The coil of a 20 A breaker pole carries the load current all the time and pulls a plunger on a short circuit. Datum: the coil's axis, with x = 0 at the inner face of the magnet frame's front leg.

- The plunger is expected to trip the breaker at about 950 ampere-turns. That must happen between 5 and 10 times the rating.
- It fits over a tube of 7.5 mm diameter.
- The frame's rear leg is at x = -17.8, and its roof 6.6 mm above the axis. The case leaves 7.7 mm to each side.
- Both ends are brazed into copper-plated or copper plates below: the rear one into a terminal whose underside is 16.5 mm under the axis, the front one into a horn whose underside is 16 mm under it. Both plates will be pierced to suit.
- Surroundings up to 40 °C, plus the breaker's own heat.
- 60,000 a year.

The turns follow from the trip. At 10 times 20 A, 950 ampere-turns need at least 4.75 turns. At 5 times they allow at most 9.5. I take 6.5, which trips at 950 / 6.5 = 146 A, or 7.3 times the rating. The exact current has to be proved on samples.

The half turn brings both leads out on the same side, one at each end, down into their plates. They keep the winding's slope of 4°, so each meets its plate about 1.1 mm further out than it leaves the winding: the holes belong at x = -16.45 and x = -0.98, at mid-thickness of the plates. They end flush with the plates' undersides.

The wire is thick for 20 A, to keep the coil cool. At 1.8 mm the section is 2.5 mm² and the loss about 0.6 W (1.6 mΩ x 20² A²). The winding is 15.1 long between legs 17.8 apart. Its pitch of 2.05 leaves 0.25 mm between turns.

The bore is 7.7, so the coil slips over the tube. Its outside radius is 5.65, about 1 mm under the roof. It is bent from wire in one pass, with no former to stay in it.

CAD program (build123d, mm):

```python
"""Coil 20A. Wound about Z, which runs toward the front leg; Z = 0 is the brief's x = -15.36, and both leads leave downward, toward -Y."""

import math
from types import SimpleNamespace
from typing import NamedTuple
from build123d import *

PLAY = 0.1
PAN_T = 1.5
PAN_BACK = 6
PAN_FACE = PAN_BACK + PAN_T
RAIL_H = 7.5
RAIL_FACE = PAN_FACE + RAIL_H
BAR_T = 4
COMB_T = BAR_T / 2
FILM_T = 0.5
SHELL_H = 24
BUS_Z = PAN_FACE + FILM_T + SHELL_H
NOSE_L = 45
WALL = 1.2
SEAM_LAP_T = 1.1
RIVET_SINK = 1.3
POST = (11, 42)
OPEN_ANGLE = 15
CONTACT_TOP = 1.5
PIN = (3, 11.5)
SPRING_SEAT = (1, 6)
COIL_X, COIL_Y, COIL_BORE = -8.4, 34.5, 7.7
HORN_Y = 18.5
CORE_POCKET = (2.8, 4.7)
PLUNGER_STROKE = 2.4
RUNNER_HORN = (16.9, 19)
CHUTE_H = 13.9
CHUTE_Y = HORN_Y - PLAY - CHUTE_H
BIMETAL_X = 20.7


class Braid(NamedTuple):
    """A rope of bare, fine-stranded copper bunches, as it lies with the contacts open; a pole with two has the second as a mirror image."""
    bunches: int
    mm2: float
    free: float
    loop: tuple
    contact_weld: tuple  # X and Y, about the rocker's shaft
    fixed_weld: tuple  # Y and Z
    contact_out: tuple  # the way out of a weld: an angle in the pole's plane, and one out of it
    fixed_out: tuple
    mirrors: tuple = (1,)


BRANCH_ARCH = ((12.5, 32, -3.7), (15, 35.7, -5.5), (19.5, 35.8, -5.2), (21.8, 33, -2))
BRANCH_CONTACT_WELD, BIMETAL_WELD_Y = (-0.5, -15), 29.5
LIGHT_BRAID = Braid(bunches=3, mm2=0.75, free=24, loop=BRANCH_ARCH, contact_weld=BRANCH_CONTACT_WELD, fixed_weld=(BIMETAL_WELD_Y, 1.5), contact_out=(125, -25), fixed_out=(45, -40))
HEAVY_BRAID = Braid(bunches=5, mm2=0.75, free=25, loop=BRANCH_ARCH, contact_weld=BRANCH_CONTACT_WELD, fixed_weld=(BIMETAL_WELD_Y, 3.5), contact_out=(125, -30), fixed_out=(60, -35))


class Rating(NamedTuple):
    """Coil, bimetal and braid for one rated current."""
    amps: int
    wire: float
    turns: float
    pitch: float
    lead_hole: float
    bimetal_w: float
    braid: Braid

    @property
    def radius(self):
        return (COIL_BORE + self.wire) / 2

    @property
    def slope(self):
        return self.pitch / (2 * math.pi * self.radius)

    def lead_x(self, end, y):
        """Where the coil's rear (-1) or front (1) lead passes the height y."""
        return COIL_X + end * (self.turns * self.pitch / 2 + (COIL_Y - y) * self.slope)


C20 = Rating(20, wire=1.8, turns=6.5, pitch=2.05, lead_hole=1.95, bimetal_w=7.5, braid=LIGHT_BRAID)
C32 = Rating(32, wire=2.5, turns=4.5, pitch=2.8, lead_hole=2.65, bimetal_w=12, braid=HEAVY_BRAID)


class Frame(SimpleNamespace):
    """The sizes of one kind of breaker, with those that follow from them; its current path suits its highest rating."""

    def __init__(self, **sizes):
        super().__init__(**sizes)
        self.floor = self.pole / 2 - WALL
        self.inside = 2 * self.floor - 4 * PLAY
        self.plate_y = BUS_Z - RAIL_FACE + self.feed_t / 2
        self.head_y = self.plate_y + self.plate_t + self.screw_l
        self.roof_y = self.head_y + self.head_h + 3 * PLAY
        self.cage_travel = self.cage_h - self.plate_t - 2 * PLAY  # the open cage's bends rest on the plate's edges
        self.cage_open = self.plate_y - self.cage_travel
        self.cheek = self.hub_r - 2 * PLAY
        self.pocket = self.cage_l / 2 + 0.25
        self.chamber = self.clamp_x - self.pocket - WALL
        self.post = (POST[0] + self.shift, POST[1])
        self.seat = (self.post[0] + SPRING_SEAT[0], self.post[1] + SPRING_SEAT[1])
        self.spring.fitted = NOSE_L / 2 - WALL - SEAM_LAP_T - self.seat[0]
        self.contact_seat = CONTACT_TOP - self.contact_t - PLAY
        self.crank_pin = polar(self.crank_r, self.crank, self.hub)
        self.pin = turned(PIN, OPEN_ANGLE, self.post)
        self.rod_eye = polar(math.dist(PIN, self.eye), heading(PIN, self.eye) + OPEN_ANGLE - self.lift, self.pin)
        self.rod_l = math.dist(self.crank_pin, self.rod_eye)
        self.yoke_top = COIL_Y + COIL_BORE / 2 + self.rating.wire + 3 * PLAY + self.yoke_t
        self.plunger_spring.fitted = CORE_POCKET[1] + PLUNGER_STROKE
        self.leg_back = BIMETAL_X + self.shift + self.runner_t
        self.ear_x = RUNNER_HORN[0] + self.shift - self.runner_t / 2
        self.runner_y = CHUTE_Y - PLAY - self.runner_t
        self.rivet_grip = round(2 * (self.pole - RIVET_SINK), 1)

    def beside_clamp(self, side, width):
        """The Z of one edge of something that is centred on the clamps."""
        return self.clamp_z + side * width / 2


def polar(radius, angle, centre=(0, 0)):
    return (centre[0] + radius * math.cos(math.radians(angle)), centre[1] + radius * math.sin(math.radians(angle)))


def heading(start, end):
    return math.degrees(math.atan2(end[1] - start[1], end[0] - start[0]))


def turned(point, angle, centre=(0, 0)):
    return polar(math.hypot(*point), heading((0, 0), point) + angle, centre)


BRANCH = Frame(
    name="Branch", rating=C32, pole=17.8, clamp_x=33, clamp_z=0, access=7.2, flag_x=13, flag_z=(-4, 0),
    hub=(-2, 58.5), hub_r=7, hub_w=6.5, grip=50, grip_r=16, way=1,
    back_wall=1.9, back_skin=1,
    catch_end=1, shift=0, crank=-96, crank_r=5.1, stop=(225, 190), rod_z=6.8, eye=(-0.8, 10.5), eye_r=1.6, lift=15, pin_d=3, flag=(61, 95),
    screw_d=5, screw_l=16, screw_pitch=0.8, head_d=9.5, head_h=3.7, cage_t=1.5, cage_l=9.5, cage_w=11.2, cage_h=10, cage_collar=1.5,
    feed_t=COMB_T, plate_t=1.2, plate_w=8, contact_t=2, contact_back=1.5, weld_t=1.2,
    mouth=9, lead_margin=1.5, yoke_t=1.2, yoke_rear=-17.5, tip=(4, 4), runner_t=1.2, runner_w=8, setting_l=4, key_hole=1.9,
    spring=SimpleNamespace(wire=0.6, outer=4.4, coils=4.5, free=9.1),
    plunger_spring=SimpleNamespace(wire=0.3, outer=2.6, coils=11, free=10.6),
    rivets=((-25, 12), (12.5, 6.5), (25, 26), (-19.3, 56.8)),
)


def lead_drops(f, rating):
    """How far the leads reach down from the coil's axis: through the terminal, and through the yoke."""
    return [COIL_Y - y - rating.slope * rating.wire / 2 for y in (f.plate_y, HORN_Y)]


f = BRANCH
rating = C20

with BuildPart() as winding:
    with BuildLine() as path:
        turns = Helix(rating.pitch, rating.turns * rating.pitch, rating.radius)
    with BuildSketch(Plane(turns @ 0, z_dir=turns % 0)):
        Circle(rating.wire / 2)
    sweep(path=path.wire(), is_frenet=True)
    for end, drop in zip(winding.faces().filter_by(GeomType.PLANE).sort_by(Axis.Z), lead_drops(f, rating)):
        extrude(end, amount=drop * math.hypot(1, rating.slope))

result = winding.part
```
